A compact hydraulic rotary drive has a fixed wall between its two oil chambers. The wall is made of two blocks, and this seal stands between them to close the clearances round their edges.

- Datum: the drive's axis and the chamber's mid-height.
- Inside, it bears on a turning hub of 66 mm diameter; outside, on a fixed bore of 92 mm.
- Above and below, it bears on flat faces 18 mm from mid-height.
- The blocks' faces are parallel and 6.05 mm apart.
- Gaps to bridge: 0.15 mm at the hub, 0.08 mm at the bore and 0.06 mm at each flat face.
- A rubber block inside the seal will press it outward. Leave it an opening of at least 7 mm by 28 mm.
- Pressure: 210 bar from either side, in mineral oil.
- The hub turns 90° either way at 90°/s.
- Six a year.

Four edges need sealing, and any joint between strips would leak at a corner. So I make one endless frame.

The hub rubs on it under full pressure, which calls for PTFE, in a bronze-filled grade that resists creep. The frame is milled from plate to a thickness of 6 mm, for 0.05 mm of play between the blocks.

Outside it measures 12.92 by 36 mm. The 36 mm fills the chamber's height. The inner side touches the hub at radius 33 mm. The outer side is flat and lies at radius 45.92 mm, so its two edges reach √(45.92² + 3²) = 46.02 mm and both press on the bore.

All four sides are 2.5 mm thick, thin enough for the rubber to bend them outward. This leaves an opening of 7.92 by 31 mm. Its corners have a 2.5 mm radius, so the frame doesn't tear there as it spreads.

CAD program (CadQuery, mm):

```python
"""Tool abutment seal. It is drawn lying flat: the drive's axis, which is z in VaneUnit, runs along y here, through x = 0 and z = 3, and the chamber's mid-height is y = 0."""

import math
import cadquery as cq

SEAL_T = 6
SEAL_H = 2.5

hub = 66
bore = 92
width = 36


def seal_tip(bore):
    """Both edges of a seal's face bear on the bore."""
    return round(math.sqrt(bore**2 - SEAL_T**2) / 2 + 0.02, 2)


depth = seal_tip(bore) - hub / 2

seal_window = (
    cq.Workplane("XY")
    .box(depth - 2 * SEAL_H, width - 2 * SEAL_H, SEAL_T, centered=(True, True, False))
    .edges("|Z")
    .fillet(SEAL_H)
)

seal = (
    cq.Workplane("XY")
    .box(depth, width, SEAL_T, centered=(True, True, False))
    .cut(seal_window)
    .translate(((seal_tip(bore) + hub / 2) / 2, 0, 0))
)

result = seal
```
